Glued to the top of a glass pH electrode, this piece carries the screw connection for its cable. Heights run from its underside: the 12 mm glass shaft enters to 10 mm, an 8.4 mm round contact insert is glued in from 14 to 34 mm, and two soldered leads between them reach 4.1 mm from the axis. The cable's plug screws onto an S7 thread, 12 mm with 1 mm pitch, from 27 to 32 mm, and squeezes a 12×1.2 mm O-ring on a shoulder at 25 mm; the electrode hangs by this piece in a 16.3 mm pocket, gripped by rubber. It is handled with wet gloves and wiped with ethanol, and 3,000 are required each year.

A bore that only ever widens toward the bottom lets one core form the whole inside. It starts at 8.56 mm for the contact insert, opens to a chamber of 10.6 to 11 mm for the soldered leads, and ends at 12.2 to 12.4 mm for the glass. That leaves about 0.1 to 0.2 mm a side for glue at both fits. The step at 10 mm is where the rim of the glass stops.

Outside, the body is 16 mm across and 25 mm high, so it drops into its pocket with 0.3 mm to spare. Above it a 12 mm neck rises to 33 mm for the thread, and the flat shoulder between them takes the O-ring. Two mould splits form this outside together with the thread.

I choose PC-ABS, injection moulded, as a tough plastic for a neck whose wall is only about 1.7 mm over the thread's crests. Edges of 0.4 to 0.5 mm radius help it into the pocket and the plug.

The model, in FreeCAD:

```python
"""Electrode cap."""

import math

import FreeCAD as App
import Part
from FreeCAD import Vector

SHAFT_D = 12
SHAFT_TOP = 10
CAP_D, CAP_H, S7_D, S7_TOP, CONTACT_D = 16, 25, 12, 33, 8.4  # S7 screw head


def rounded(points):
    """A face through corners (x, z) or (x, z, radius)."""
    corners = []
    for i, point in enumerate(points):
        before, after = points[i - 1], points[(i + 1) % len(points)]
        p = Vector(point[0], 0, point[1])
        if len(point) == 2:
            corners.append([p])
            continue
        radius = point[2]
        u = (Vector(before[0], 0, before[1]) - p).normalize()
        v = (Vector(after[0], 0, after[1]) - p).normalize()
        half = u.getAngle(v) / 2
        setback = radius / math.tan(half)
        middle = (u + v).normalize() * (radius / math.sin(half) - radius)
        corners.append([p + u * setback, p + middle, p + v * setback])

    edges = []
    for i, corner in enumerate(corners):
        edges.append(Part.LineSegment(corners[i - 1][-1], corner[0]).toShape())
        if len(corner) == 3:
            edges.append(Part.Arc(*corner).toShape())
    return Part.Face(Part.Wire(edges))


def turned(points):
    """A solid of revolution about z through corners (r, z) or (r, z, radius)."""
    return rounded(points).revolve(Vector(0, 0, 0), Vector(0, 0, 1), 360)


shaft, contact = SHAFT_D / 2 + 0.1, CONTACT_D / 2 + 0.08

result = turned([(shaft + 0.12, 0), (CAP_D / 2, 0, 0.4), (CAP_D / 2, CAP_H, 0.4), (S7_D / 2, CAP_H), (S7_D / 2, S7_TOP, 0.5), (contact, S7_TOP),
               (contact + 0.12, CAP_H - 2), (5.3, CAP_H - 2.5), (5.5, SHAFT_TOP), (shaft, SHAFT_TOP)])
Part.show(result)
```
